Cover the axle nut on each of a robot's twelve wheels, 1,200 covers a year. These are the widest points of the machine, so they scrape door frames, and they live in sun, mud and rain.

Datum: the wheel's axis and the disc's outer face, z outwards. The face is flat to a radius of 29.5. Three M4 button screws, heads 7.6 mm across, on a 48 circle go through cover and disc into the hub. They alone hold the disc on, and get medium thread locker. The hub's mouth is 28.3 mm in diameter and open from z = -0.2 down to a bearing at z = -6. The axle's tip stands at z = 8.3; its nut is 15 mm across corners and ends at z = 5.1. The nut turns relative to the wheel, so nothing may touch it. Keep within z = 20. The only loads are the screws' clamping and knocks.

ASA keeps its colour and toughness in sunlight, and 1,200 a year suit an injection mould that opens along the axis.

A dome, 35 mm across and 14 mm high, covers the nut. Its 2.5 mm roof leaves 3.2 mm over the axle's tip. The dome's wall leans in slightly towards the top, which gives draft, and the 2 mm radius round its top lets it slide off a door frame that it grazes. A frame that overlaps it by more than 2 mm strikes the steep wall instead.

The flange is 3 mm thick and 58 mm across, so the screw heads sit fully on it and clear of the dome. Its holes are 4.5 mm.

Tighten the screws to 0.5 N m and no more. Each then clamps with about 0.6 kN and presses 21 MPa on the ASA under its head, half the yield of some 45. The 2 N m usual for an M4 would press 85 and crush the flange, through which the disc is clamped too. Put the thread locker in the hub's threads, not on the screws: while wet, it can crack ASA.

The screws' clearance lets the dome sit up to 0.25 mm off centre, which does no harm. Six ribs inside stiffen it and run on as legs, 3.8 mm into the hub's mouth. They reach a radius of 13.9 mm, about 0.2 short of the mouth, and stop 2 mm above the bearing. Their inner edges stay outside 11 mm, well clear of the nut's corners at 7.5. The legs guide the cover into the hub while its screws go in, but with their gap they centre it no closer than the screws do.

The model, in build123d:

```python
"""Hub cap. Covers the axle's nut; the ribs inside stiffen it and guide it into the hub."""

from build123d import *

CLEAR = {3: 3.4, 4: 4.5, 5: 5.5, 6: 6.6, 12: 12.5}  # clearance holes
CAP_R, CAP_FLANGE, CAP_DOME_R, CAP_HIGH, CAP_SCREW_R = 29, 3, 17.5, 14, 24


def outline(points, rounds=()):
    """A polygon; rounds gives corners by their numbers, with their radii."""
    with BuildSketch() as shape:
        with BuildLine():
            Polyline(*points, close=True)
        make_face()
        for corner, radius in dict(rounds).items():
            fillet(shape.vertices().sort_by_distance((*points[corner], 0))[0], radius)
    return shape.sketch


def half_section(points, rounds=()):
    """The (radius, height) outline of a round piece, ready to revolve about Z."""
    return Plane.XZ * outline(points, rounds)


wall, legs = 2.5, 4
with BuildPart() as cap:
    add(half_section([(0, CAP_HIGH), (CAP_DOME_R - 0.6, CAP_HIGH), (CAP_DOME_R, CAP_FLANGE), (CAP_R - 0.06, CAP_FLANGE), (CAP_R, 0), (CAP_DOME_R - wall, 0), (CAP_DOME_R - wall - 0.6, CAP_HIGH - wall), (0, CAP_HIGH - wall)], {1: 2, 2: 1.2, 3: 1, 6: 1}))
    revolve(axis=Axis.Z)
    for k in range(6):
        plane = Plane.XY.rotated((0, 0, 30 + 60 * k))
        with BuildSketch(plane.offset(CAP_HIGH - wall + 0.5)):
            with Locations((13.4, 0)):
                Rectangle(4.4, 2)
        with BuildSketch(plane):
            with Locations((13.6, 0)):
                Rectangle(4.2, 1.7)
        loft()
        with BuildSketch(plane):
            with Locations((12.7, 0)):
                Rectangle(2.4, 1.7)
        extrude(amount=-legs, taper=1)
    with Locations((0, 0, CAP_FLANGE)), PolarLocations(CAP_SCREW_R, 3):
        Hole(CLEAR[4] / 2)

result = cap.part
```
